At the rear of a servo motor, an encoder and its connector need a closed, IP67 housing that also gives off heat; 3,000 are wanted each year. From the joint face, the encoder reaches 35.1 mm rearward and 42 mm out from the shaft axis. The cover seals through a flat gasket on the motor's rear bracket, which has four M4 threads: seen from the rear, the first lies 27.5 mm to the right of the axis and 47 mm above it, and the others follow at quarter turns. The connector stands on top, its gasket seat 66.6 mm above the axis and its centre 20.2 mm behind the joint: flange 38.1 mm square, barrel 25.4 mm, four M3 screws on a 29.36 mm square, barrel and solder cups reaching 12 mm below the flange.

Fins, a tower for the connector and a deep room in one thin shell suit die casting in A380; milling each from solid would cut most of the block away. The die opens along the shaft, so barrel, fins and room all taper that way, and one slide forms the connector's hole.

The room is 90 mm wide at its mouth and 38.2 mm deep, which leaves about 3 mm round and behind the encoder. The barrel's wall is 3 to 3.7 mm. Fins thin from 3 mm at the rim to 1.8 mm at the rear.

Under the connector's screws the roof is 8.3 mm thick, so their threads, 5.6 mm deep, end blind and no leak passes the gasket. The rim is 5.7 mm thick where the M4 screws clamp it, and their clearance holes are cast. Only the joint face and the connector's seat are milled, and its four screw holes tapped; tumbling and black paint follow.

The model, in build123d:

```python
"""Encoder cover.

z = 0 is its joint face, on the shaft's axis; z runs toward the shaft end, so that the cover lies below 0, and y runs upward.
Names that end in _X count along the shaft from the motor's mounting face, at its front.
"""

import math
from functools import cache
from build123d import *

SQUARE = 130
FLANGE_T, HOUSING_L, BRACKET_L, BODY_L = 12.5, 135.5, 47, 237
HOUSING_X = -FLANGE_T - HOUSING_L
BRACKET_X = HOUSING_X - BRACKET_L
GASKET_GAP = 0.8
COVER_X = BRACKET_X - GASKET_GAP
COVER_L = BODY_L + COVER_X
STOCK = 0.5  # on cast faces that are machined
DRAFT = 1.5
PITCH = {3: 0.5, 4: 0.7, 6: 1, 8: 1.25}
CLEAR = {3: 3.4, 4: 4.5}
PAD_W, PAD_TOP = 42, 66.6  # the connector's tower: its width, and its seat's height above the axis
RIM_R, RIM_T, RIM_ARM, RIM_REACH = 53, 5.7, (-33.5, 26), 53.5  # the rim has four arms, each with a screw at one end
COVER_R, COVER_REAR_R, COVER_WALL, COVER_BORE, COVER_ROOF = 48.5, 47, 3, 90, 6
LONG_FINS, SHORT_FINS = (-18, -9, 0, 9, 18), (-39.5, -33, 26, 33, 39.5)
COVER_FIN_T, LONG_FIN_REACH, SHORT_FIN_R = (3, 1.8), (53.2, 52), (52.4, 50)  # at the rim and at the rear
FIN_ROOT, COVER_EDGE = 0.5, 0.7  # the rear edge of the barrel and of each fin is broken
OUTER_FIN_SPLAY = 25  # leaves the die no knife edge beside the outermost fins
COVER_SCREW = (-27.5, 47)
POWER_SHELL = (34.9, 1.41, 41.3, 31.75, 2.6, 21.6, 30, 15, 28.5, 7)  # MS3102A22-22P, 1 3/8-18 UNEF
BRAKE_SHELL = (15.9, 1.06, 25.4, 18.26, 2.4, 15.7, 11.6, 11, 14, 6)  # MS3102A10SL-3P, 5/8-24 UNEF
ENCODER_SHELL = (31.75, 1.41, 38.1, 29.36, 2.4, 20.6, 27, 14.5, 25.4, 7)  # MS3102A20-29P, 1 1/4-18 UNEF
ENCODER_X = -216
BARREL_PLAY = 1.5
BLIND_ROOF = 8.3  # under the screws of a receptacle, so that no hole passes its gasket
UP = (Align.CENTER, Align.CENTER, Align.MIN)
DOWN = (Align.CENTER, Align.CENTER, Align.MAX)


def lean(depth, angle=DRAFT):
    return depth * math.tan(math.radians(angle))


def turned(point, angle):
    c, s = math.cos(math.radians(angle)), math.sin(math.radians(angle))
    return (point[0] * c - point[1] * s, point[0] * s + point[1] * c)


def corners(width, length):
    return [(sx * width / 2, sy * length / 2) for sx, sy in ((1, 1), (-1, 1), (-1, -1), (1, -1))]


COVER_SCREWS = [turned(COVER_SCREW, 90 * k) for k in range(4)]
POWER_SCREWS, BRAKE_SCREWS, ENCODER_SCREWS = (corners(shell[3], shell[3]) for shell in (POWER_SHELL, BRAKE_SHELL, ENCODER_SHELL))
TAP_DEPTHS = {"cover": 8.6, "box": 6, "receptacle": 5.6, "keeper": 9, "earth": 6.3, "spacer": 11, "brake": 8}


def half_section(*points, rounds=(), radius=1):
    """A sketch of (radius, z) points to revolve about z; rounds are the numbers of the points to round."""
    with BuildSketch() as section:
        with BuildLine():
            Polyline(*points, close=True)
        make_face()
        if rounds:
            fillet([v for v in section.vertices() if any(math.dist((v.X, v.Y), points[k]) < 1e-6 for k in rounds)], radius)
    return Plane.XZ * section.sketch


def drill_depth(d, depth):
    return depth + 1.6 * PITCH[d]


def tapped(d, depth):
    """A blind tapped hole, down from z = 0, with its core drilled deeper."""
    core, deep = (d - PITCH[d]) / 2, drill_depth(d, depth)
    with BuildPart() as hole:
        revolve(half_section((0, 0), (d / 2, 0), (d / 2, -depth), (core, -depth), (core, -deep), (0, -deep - lean(core, 20))), Axis.Z)
    return hole.part


def top_plane(height, z, arm=0):
    """Looks down on the top of a piece that lies about the shaft, or on another arm: x runs along the shaft, y across."""
    out = turned((0, 1), 90 * arm)
    return Plane((height * out[0], height * out[1], z), x_dir=(0, 0, 1), z_dir=(*out, 0))


COVER_HOLE = ENCODER_SHELL[8] + BARREL_PLAY


def cover_room():
    floor = COVER_WALL - COVER_L
    with BuildPart() as room:
        revolve(half_section((0, STOCK), (COVER_BORE / 2, STOCK), (COVER_BORE / 2 - lean(STOCK - floor), floor), (0, floor), rounds=(2,), radius=1.5), Axis.Z)
        with BuildSketch(Plane.XY.offset(STOCK)) as tower:
            for width, roof in ((PAD_W - 2 * COVER_WALL - 0.4, BLIND_ROOF), (ENCODER_SHELL[3] - 6, COVER_ROOF - 0.5)):  # a rib runs under each row of screws
                with Locations((0, PAD_TOP - roof)):
                    Rectangle(width, 35, align=(Align.CENTER, Align.MAX))
            fillet(tower.vertices(), 1.3)
        extrude(amount=floor - STOCK, taper=1.3)
    return room.part


def finned_section(z, radius, end, short=0):
    """The cover's barrel with its fins, at the rim (end 0) or at the rear (end 1); short takes so much off the barrel and the fins' tips."""
    radius -= short
    with BuildSketch() as section:
        with Locations(Rot(0, 0, 90)):
            Circle(radius)
        for arm, fins in ((90, LONG_FINS + SHORT_FINS), (270, LONG_FINS + SHORT_FINS), (180, LONG_FINS)):
            for at in fins:
                tips = LONG_FIN_REACH if at in LONG_FINS else [math.sqrt(r**2 - (abs(at) + 0.5) ** 2) for r in SHORT_FIN_R]
                splay = -math.copysign(OUTER_FIN_SPLAY, at) if abs(at) == max(SHORT_FINS) else 0
                reach = SHORT_FIN_R if splay else tips
                with Locations(Rot(0, 0, arm) * Pos(at, tips[0]) * Rot(0, 0, splay) * Pos(0, reach[end] - reach[0] - short)):
                    RectangleRounded(COVER_FIN_T[end], 14, 0.8, align=(Align.CENTER, Align.MAX))
        fillet([v for v in section.vertices() if abs(math.hypot(v.X, v.Y) - radius) < 1e-4 and abs(v.X) > 0.1], FIN_ROOT)
    return Pos(0, 0, z) * section.sketch


@cache
def cover_casting():
    deep, rise = COVER_L + STOCK, lean(COVER_L + STOCK, 1)
    with BuildPart() as cover:
        with Locations((0, 0, STOCK)):
            Cone(RIM_R - lean(RIM_T + STOCK), RIM_R, RIM_T + STOCK, align=DOWN)
        with BuildSketch(Plane.XY.offset(STOCK)), PolarLocations(0, 4), Locations((RIM_ARM[0], RIM_REACH)):
            RectangleRounded(RIM_ARM[1] - RIM_ARM[0], 18, 2, align=(Align.MIN, Align.MAX))
        extrude(amount=-RIM_T - STOCK, taper=DRAFT)
        loft([finned_section(-RIM_T, COVER_R, 0), finned_section(1 - COVER_L, COVER_REAR_R, 1), finned_section(-COVER_L, COVER_REAR_R, 1, COVER_EDGE)], ruled=True)
        with BuildSketch(Plane.XY.offset(STOCK)):  # the tower of the receptacle
            with Locations((0, PAD_TOP + rise + 0.3)):
                Rectangle(PAD_W + rise, PAD_TOP, align=(Align.CENTER, Align.MAX))
        extrude(amount=-deep, taper=1)
        add(cover_room(), mode=Mode.SUBTRACT)
        with Locations(top_plane(PAD_TOP + 2, ENCODER_X - COVER_X)):
            Cone(COVER_HOLE / 2 - 0.3, COVER_HOLE / 2 + 0.3, BLIND_ROOF + 4, align=DOWN, mode=Mode.SUBTRACT)
        with Locations(*[(x, y, STOCK) for x, y in COVER_SCREWS]):
            Cone(CLEAR[4] / 2 + 0.25, CLEAR[4] / 2, RIM_T + STOCK, align=DOWN, mode=Mode.SUBTRACT)
    return cover.part


with BuildPart() as cover:
    add(cover_casting())
    Box(2 * SQUARE, 2 * SQUARE, 2, align=UP, mode=Mode.SUBTRACT)
    with Locations(top_plane(PAD_TOP, ENCODER_X - COVER_X)):
        Box(2 * COVER_L, 2 * PAD_W, 3, align=UP, mode=Mode.SUBTRACT)
        with Locations(*ENCODER_SCREWS):
            add(tapped(3, TAP_DEPTHS["receptacle"]), mode=Mode.SUBTRACT)

result = cover.part
```
